Near the top of a robot's column a rope wheel sticks out through the front cover, where a finger could be drawn in. It needs a guard.

Take the wheel's axle height and the cover's front face as zero:
- The wheel is 14 wide. Its rim stands 9 mm out of the face and crosses it 43 above and below the axle.
- The 3 mm rope hangs down from it, with its centre 7 mm in front of the face.
- The slot in the cover is 18 wide and reaches 49 up and down.
- A moving plate passes 18 mm in front of the face.
- A screw head ends 32 mm to one side of the rope.
- The cover ends 13 mm to the other side. The panel beyond lies flush and must come off by itself.

The guard may be knocked by hand but carries no load. It is in plain view. We build 100 of them a year.

At 100 a year a mould does not pay, and the guard shows, so I print it in resin, which paints smoothly.

It stands 15 mm off the cover, which leaves 3 mm for the moving plate. Inside is a channel 18 wide with 3 mm walls at the front, top and bottom. That gives the wheel 2 mm at each side and 3 mm in front. The channel is open at the back towards the slot, and at the bottom only as far as the rope and the wheel need.

The guard is 44 wide and 98 high. Its sides are 13 mm thick. Glue holds the whole back of one and the first 4 mm of the other, which then overlaps the removable panel. Through an open bottom, 18 by 12, a finger could reach the place where the rope runs up onto the wheel, about 20 mm inside. So the bottom has a 3 mm wall that follows the bevel and stops 3 mm short of the cover, to clear the wheel. A slot in it 6 wide, open to the back and ending 10 mm from the cover, lets the rope through with 1.5 mm to spare at the front and each side. A fingertip goes less than 10 mm into a slot that narrow (ISO 13857), so it stops short of that place. The front edges are rounded to 8 mm and the ends bevelled by 8, so a sleeve or a hand slides off.

The model, in FreeCAD:

```python
"""Sheave guard. The cover's face is at x = -5 and the guard stands out toward -x; the wheel's axle is at z = 1795, its middle at y = 0."""

import math
import FreeCAD as App
import Part
from FreeCAD import Vector

COLUMN_FRONT = -5
SHEAVE_Z = 1795
UP = Vector(0, 0, 1)
FAR = 500


def make_sheave_guard():
    face, bottom, top, bevel = COLUMN_FRONT - 15, SHEAVE_Z - 47, SHEAVE_Z + 51, 8

    def side(wall, half_width):
        """The bevelled side outline, drawn in by the wall all round and extruded to both sides of y = 0."""
        shift = wall * math.tan(math.radians(22.5))
        corners = [
            (-wall, bottom + wall),
            (face + bevel + shift, bottom + wall),
            (face + wall, bottom + bevel + shift),
            (face + wall, top - bevel - shift),
            (face + bevel + shift, top - wall),
            (-wall, top - wall),
        ]
        points = [Vector(x, -half_width, z) for x, z in corners]
        outline = Part.makePolygon(points + points[:1])
        return Part.Face(outline).extrude(Vector(0, 2 * half_width, 0))

    guard = Part.makeBox(COLUMN_FRONT - face, 44, top - bottom, Vector(face, -22, bottom))
    front_edges = [e for e in guard.Edges
                   if abs(e.CenterOfMass.x - face) < 0.01 and abs(e.CenterOfMass.z - (bottom + top) / 2) < 0.01
                   and abs(e.Length - (top - bottom)) < 0.01]
    guard = guard.makeFillet(8, front_edges)
    guard = guard.common(side(0, FAR))
    guard = guard.cut(side(3, 9))

    gap, slot = COLUMN_FRONT - 3, COLUMN_FRONT - 10     # in the bottom wall: the gap clears the wheel, the slot lets the rope through
    points = [Vector(x, y, bottom) for x, y in [
        (slot + 3, -3), (gap, -3), (gap, -9), (0, -9), (0, 9), (gap, 9), (gap, 3), (slot + 3, 3)]]
    edges = [Part.LineSegment(a, b).toShape() for a, b in zip(points, points[1:])]
    edges.append(Part.Arc(points[-1], Vector(slot, 0, bottom), points[0]).toShape())
    opening = Part.Face(Part.Wire(edges)).extrude(UP * bevel)
    return guard.cut(opening).removeSplitter()


result = make_sheave_guard()
Part.show(result)
```
